Two upright side plates carry the wing spars through a drone's foam fuselage and tie them to the frame inside; 400 plates a year. From the plate's front lower corner, a 12 mm spar crosses at 30 aft and 61 up, and a 10 mm spar at 150 aft and 61 up. Two 3 mm bulkheads meet the plate at 10 and 178 aft, with tabs from 14 to 61 up. A 3 mm deck has its underside at 22 up and 30 mm tabs centred at 50 and 135 aft. A hatch deck lies on top at 75 up. Wing leads cross between 70 and 113 aft, about 58 up. With rotors pulling unevenly, one spar may push with 440 N. The frame must square itself when glued, stay light and stand damp air.

Glued tabs that square themselves call for accurate slots in a light sheet: 3 mm plywood, laser cut, then varnished except where it is glued. The largest spar force presses hardest in the smaller hole, with 440 / (10 × 3) = 15 MPa at its edge, which plywood bears.

The plate is 188 x 75 mm with 5 mm corners, which leaves 8 mm of wood outside each bulkhead slot. Slots and spar holes are 0.2 mm over size, so the parts slide together and glue fills the rest.

An 86 x 32 mm window between the spars passes the wing leads. It stops about 11 and 12 mm short of the spar holes, so the wood that carries them stays whole. Two 70 x 11 mm slots below the deck take out weight where little load runs. The plate is symmetrical through its thickness, so one cut piece serves either side.

The model, in build123d:

```python
"""Frame side, drawn flat: x runs aft from its front edge, y up from the drone's floor level, so its lower edge is at y = 84."""

from build123d import *

PLAY = 0.2  # the least clearance of printed and cut pieces
PLY = 3
HATCH_Z = 162  # underside of both hatches
WING_Z = 145
MAIN_Y = 30
MAIN_D = 12
REAR_Y = 150
REAR_D = 10
SIDE_Y = (0, 188)
SIDE_Z = (84, HATCH_Z - PLY)
BULKHEAD_Y = (10, 178)
BULKHEAD_TAB = (98, 145)
DECK_Z = 106
DECK_TABS = (50, 135)
DECK_TAB_L = 30
BAY_MID = 90  # the avionics lie between the spars

with BuildPart() as side:
    with BuildSketch():
        with Locations((sum(SIDE_Y) / 2, sum(SIDE_Z) / 2)):
            RectangleRounded(SIDE_Y[1] - SIDE_Y[0], SIDE_Z[1] - SIDE_Z[0], 5)
        for y, d in ((MAIN_Y, MAIN_D + PLAY), (REAR_Y, REAR_D + PLAY)):
            with Locations((y, WING_Z)):
                Circle(d / 2, mode=Mode.SUBTRACT)
        with Locations(*((y, sum(BULKHEAD_TAB) / 2) for y in BULKHEAD_Y)):
            Rectangle(PLY + PLAY, BULKHEAD_TAB[1] - BULKHEAD_TAB[0] + PLAY, mode=Mode.SUBTRACT)
        with Locations(*((y, DECK_Z + PLY / 2) for y in DECK_TABS)):
            Rectangle(DECK_TAB_L + PLAY, PLY + PLAY, mode=Mode.SUBTRACT)
        with Locations((BAY_MID, WING_Z - 11)):
            RectangleRounded(86, 32, 8, mode=Mode.SUBTRACT)  # way for the wing's leads
        with Locations(*((y, SIDE_Z[0] + 11) for y in DECK_TABS)):
            SlotOverall(70, 11, mode=Mode.SUBTRACT)
    extrude(amount=PLY)

result = side.part
```
